Two of these hold a battery housing up against the cradles of an underwater vehicle. The housing is an 89 mm tube wearing a rubber sleeve 1.5 mm thick, which grips well when squeezed to 1.2 mm. The upper half of the tube lies in a cradle 20 mm thick, whose flat underside is level with the tube's axis. M4 screws go up into the cradle at 60 mm either side of the axis, with 12 mm washers under their heads. The frame's bottom plate is 56 mm below the axis. A hard lift puts about 36 N on each strap, and a crew member may pull the housing's end lengthwise with 150 N. Seawater, 160 a year.

The loads are small, so what matters is an even grip that doesn't depend on how hard someone tightens the screws. The strap's feet meet the cradle's flat face, and its bore is 91.4 mm, which would fix the rubber at 1.2 mm once the faces touch, if the arch didn't stretch. I rout it from 20 mm HDPE, the cradle's own thickness; it doesn't corrode and needs no finish.

The arch is 8 mm thick, so it reaches 53.7 mm below the axis and clears the bottom plate by 2.3 mm. Its section is 160 mm², and a hard lift stresses it by only about 0.1 MPa. Closing it on the rubber counts for more: if the rubber didn't give at all, the arch would stretch by 0.3 mm on a radius of 45.7 mm, or 0.7%, which is about 6 MPa at HDPE's 900 MPa. That is well under its yield of some 25 MPa, but the arch does stretch and creep, so the rubber stays thicker than 1.2 mm and its grip eases with time. Whether the rubber holds 150 N lengthwise is to be tested, on straps that have been clamped for some weeks. The ears are 16 mm high and run 7 mm past the screws, which covers the 12 mm washers. The fillet between ear and arch is only 2.2 mm, because a larger one would soon lift the washer's inner edge.

CAD program (build123d, mm):

```python
"""Battery strap, drawn upside down: the tube's axis is z, and +y points down on the vehicle."""

from build123d import *

CLEAR = {2: 2.4, 2.5: 2.9, 3: 3.4, 4: 4.5, 5: 5.5, 6: 6.6, 8: 9}
BATTERY_OD = 89
CRADLE_T = 20
LINER_FITTED = 1.2
STRAP_WALL = 8
BATTERY_STRAP_X = 60
BATTERY_EAR = 16
EAR_OVER = 7
DOWN = (Align.CENTER, Align.CENTER, Align.MAX)
SIDES = (1, -1)


def frame(origin, z, x=None):
    """A place by its origin and the way its z axis points."""
    return Location(Plane(origin=origin, x_dir=x, z_dir=z))


def holes(diameter, depth, places, z=0):
    """Holes that run down from each place: a point (x, y) at height z, or a Location."""
    with Locations(*[p if isinstance(p, Location) else (*p, z) for p in places]):
        Cylinder(diameter / 2, depth, align=DOWN, mode=Mode.SUBTRACT)


tube_d = BATTERY_OD
screw_x = BATTERY_STRAP_X
drop = 0
ear = BATTERY_EAR

r = tube_d / 2 + LINER_FITTED
with BuildPart() as arch:
    with BuildSketch() as side:
        Circle(r + STRAP_WALL)
        with Locations((0, -drop)):
            Rectangle(2 * (screw_x + EAR_OVER), ear, align=(Align.CENTER, Align.MIN))
            Rectangle(200, 100, align=(Align.CENTER, Align.MAX), mode=Mode.SUBTRACT)
        with Locations((0, -r)):
            SlotCenterToCenter(2 * r, 2 * r, rotation=90, mode=Mode.SUBTRACT)
        fillet([v for v in side.vertices() if abs(v.Y + drop - ear) < 0.01 and abs(v.X) < screw_x], 2.2)
    extrude(amount=CRADLE_T / 2, both=True)
    holes(CLEAR[4], ear, [frame((s * screw_x, ear - drop, 0), (0, 1, 0)) for s in SIDES])

result = arch.part
```
